- Top fitting of a drop-out fuse holder: seats the fuse link, carries the screwed cap, and gives a lineman's hook stick its hold. Datum: the tube's upper end, on its axis.
- Tube: 31.75 mm outside, with two 5 mm cross notches 18 mm below its end, centred 16.5 mm either side of the axis.
- Link: drops in from above. Sheath up to 14.5 mm, button 19 to 25.4 mm, seated 20 mm above the datum.
- Cap: M28 x 1.5 internal thread, clamping the button from above.
- Guides: two 7.9 mm rods, about 39.5 mm apart inside, stand 5.4 mm above the datum when the holder is closed.
- Stick: an eye at least 26 mm inside, facing away from the insulator; 250 N parallel to the tube.
- Arc gas tries to push the fitting off the tube.
- Outdoors for 30 years; 20,000 a year.

A ring, a web and a barrel in one piece suit a casting, and at 20,000 a year a permanent die pays. Brass resists weather bare and cuts a clean thread.

The barrel is 38 mm across, with 3 mm of wall round the tube. A 3 mm radius on its shoulder gives about 1.4 mm of room at each guide rod; a square edge would leave half that. Inside, the tube ends against a 5 mm floor.

Two 5 mm pins cross the tube's flanks and back up the epoxy against the gas. Their outer sides lie level with the barrel's surface, so 10 mm bosses enclose them.

The neck's bore is 15 mm. It passes a 14.5 mm sheath and still leaves a 2 mm ledge under a 19 mm button. The M28 x 1.5 thread has a relief at its root, so that the tool can run out.

The ring is 36 mm inside, easy to catch from the ground, and oval in section. A 6 mm web spreads its pull along the barrel.

The part in FreeCAD (millimetres):

```python
"""Upper ferrule. X runs up the tube's axis from the barrel's lower end, Z toward the ring; the tube's upper end lies at x = 33."""

import math

import FreeCAD as App
import Part
from FreeCAD import Vector

DRAFT = 1.5
CAST_FILLET = 1.5
TUBE_L = 253
FERRULE_D, FERRULE_BORE, FERRULE_EDGE = 38, 31.9, 1
UPPER_AT, UPPER_L, UPPER_PIN, UPPER_SHOULDER = 220, 38, 15, 3
PIN_D, PIN_L, PIN_OFFSET, PIN_BOSS = 5, 26, 16.5, 10
RING_Z, RING_BORE, RING_D, RING_T, RING_WEB_T = 58, 36, 46, 10, 6
RING_WEB = [(0.5, 12, 0), (36.5, 14, 0), (13, 42, 0), (0.5, 38, 0)]
RING_PANEL = [(3.5, 15, 0), (31.5, 15, 0), (13.5, 36.5, 2), (3.5, 34.5, 2)]
NECK_D = 28
NECK_L = 15
NECK_BORE = 15
RELIEF_W = 3
RELIEF_DEPTH = 1.2

O, X, Y = Vector(0, 0, 0), Vector(1, 0, 0), Vector(0, 1, 0)


def rounded(corners, z=0):
    """A wire through corners (x, y, radius) at height z."""
    bends = []
    for i, (x, y, radius) in enumerate(corners):
        p = Vector(x, y, z)
        if not radius:
            bends.append((p, None, p))
            continue
        before, after = corners[i - 1], corners[(i + 1) % len(corners)]
        a = (Vector(before[0], before[1], z) - p).normalize()
        b = (Vector(after[0], after[1], z) - p).normalize()
        half = a.getAngle(b) / 2
        reach = radius / math.tan(half)
        mid = p + (a + b).normalize() * (radius / math.sin(half) - radius)
        bends.append((p + a * reach, mid, p + b * reach))
    edges = []
    for i, (start, mid, end) in enumerate(bends):
        edges.append(Part.makeLine(bends[i - 1][2], start))
        if mid is not None:
            edges.append(Part.Arc(start, mid, end).toShape())
    return Part.Wire(edges)


def inset(corners, distance):
    """Counterclockwise corners (x, y, radius) moved inwards by distance."""
    moved = []
    for i, (x, y, radius) in enumerate(corners):
        before, after = corners[i - 1], corners[(i + 1) % len(corners)]
        a = Vector(x - before[0], y - before[1], 0).normalize()
        b = Vector(after[0] - x, after[1] - y, 0).normalize()
        m, n = Vector(-a.y, a.x, 0), Vector(-b.y, b.x, 0)
        step = (m + n) * (distance / (1 + m.dot(n)))
        moved.append((x + step.x, y + step.y, radius - distance if radius else 0))
    return moved


def pin_boss(x, z):
    """A boss across the sleeve, drafted both ways from the middle."""
    inwards = -math.copysign(1, z)
    half = PIN_L / 2
    middle = PIN_BOSS / 2
    tip = middle - half * math.tan(math.radians(DRAFT))
    profile = Part.makePolygon([
        Vector(x, -half, z),
        Vector(x, -half, z + inwards * tip),
        Vector(x, 0, z + inwards * middle),
        Vector(x, half, z + inwards * tip),
        Vector(x, half, z),
        Vector(x, -half, z),
    ])
    return Part.Face(profile).revolve(Vector(x, 0, z), Y, 360)


def ferrule_sleeve(length, shoulder, *pins):
    profile = rounded([(0, 0, 0), (length, 0, 0), (length, FERRULE_D / 2, shoulder), (0, FERRULE_D / 2, FERRULE_EDGE)])
    barrel = Part.Face(profile).revolve(O, X, 360)
    barrel = barrel.multiFuse([pin_boss(x, z) for x, z in pins]).removeSplitter()

    # the edges where the bosses leave the barrel, at their ends and on their -X side
    roots = []
    for e in barrel.Edges:
        p = e.valueAt((e.FirstParameter + e.LastParameter) / 2)
        on_barrel = abs(math.hypot(p.y, p.z) - FERRULE_D / 2) < 1e-3
        at_boss = any(-PIN_BOSS / 2 - 0.01 < p.x - x < 0.01 for x, z in pins)
        if on_barrel and at_boss and e.BoundBox.XLength < PIN_BOSS:
            roots.append(e)
    return barrel.makeFillet(CAST_FILLET, roots)


def pull_ring():
    half = RING_WEB_T / 2
    narrow = inset(RING_WEB, half * math.tan(math.radians(5)))
    web = Part.makeLoft([rounded(narrow, -half), rounded(RING_WEB), rounded(narrow, half)], True, True)
    depth = RING_WEB_T / 4
    floor = inset(RING_PANEL, depth * math.tan(math.radians(20)))
    for side in (1, -1):
        panel = Part.makeLoft([rounded(RING_PANEL, side * half), rounded(floor, side * (half - depth))], True, True)
        web = web.cut(panel)
    web = web.rotated(O, X, 90)

    middle = (RING_D + RING_BORE) / 4
    section = Part.Ellipse(
        Vector(middle, RING_T / 2, RING_Z),
        Vector(middle + (RING_D - RING_BORE) / 4, 0, RING_Z),
        Vector(middle, 0, RING_Z),
    )
    ring = Part.Face(Part.Wire(section.toShape())).revolve(Vector(0, 0, RING_Z), Y, 360)
    return web.fuse(ring).removeSplitter()


def upper_ferrule_body():
    sleeve = ferrule_sleeve(UPPER_L, UPPER_SHOULDER, (UPPER_PIN, PIN_OFFSET), (UPPER_PIN, -PIN_OFFSET))
    return sleeve.fuse(pull_ring()).removeSplitter()


r, root, end = NECK_D / 2, NECK_D / 2 - RELIEF_DEPTH, UPPER_L + NECK_L
neck_points = [
    (UPPER_L, 0), (end, 0), (end, r - 1), (end - 1, r),
    (UPPER_L + RELIEF_W, r), (UPPER_L + RELIEF_W, root), (UPPER_L, root), (UPPER_L, 0),
]
neck = Part.Face(Part.makePolygon([Vector(x, y, 0) for x, y in neck_points])).revolve(O, X, 360)
ferrule = upper_ferrule_body().fuse(neck).removeSplitter()

ferrule = ferrule.cut(Part.makeCylinder(FERRULE_BORE / 2, TUBE_L - UPPER_AT, O, X))
ferrule = ferrule.cut(Part.makeCylinder(NECK_BORE / 2, end, O, X))
for z in (PIN_OFFSET, -PIN_OFFSET):
    ferrule = ferrule.cut(Part.makeCylinder(PIN_D / 2, FERRULE_D, Vector(UPPER_PIN, -FERRULE_D / 2, z), Y))

result = ferrule.removeSplitter()
Part.show(result)
```
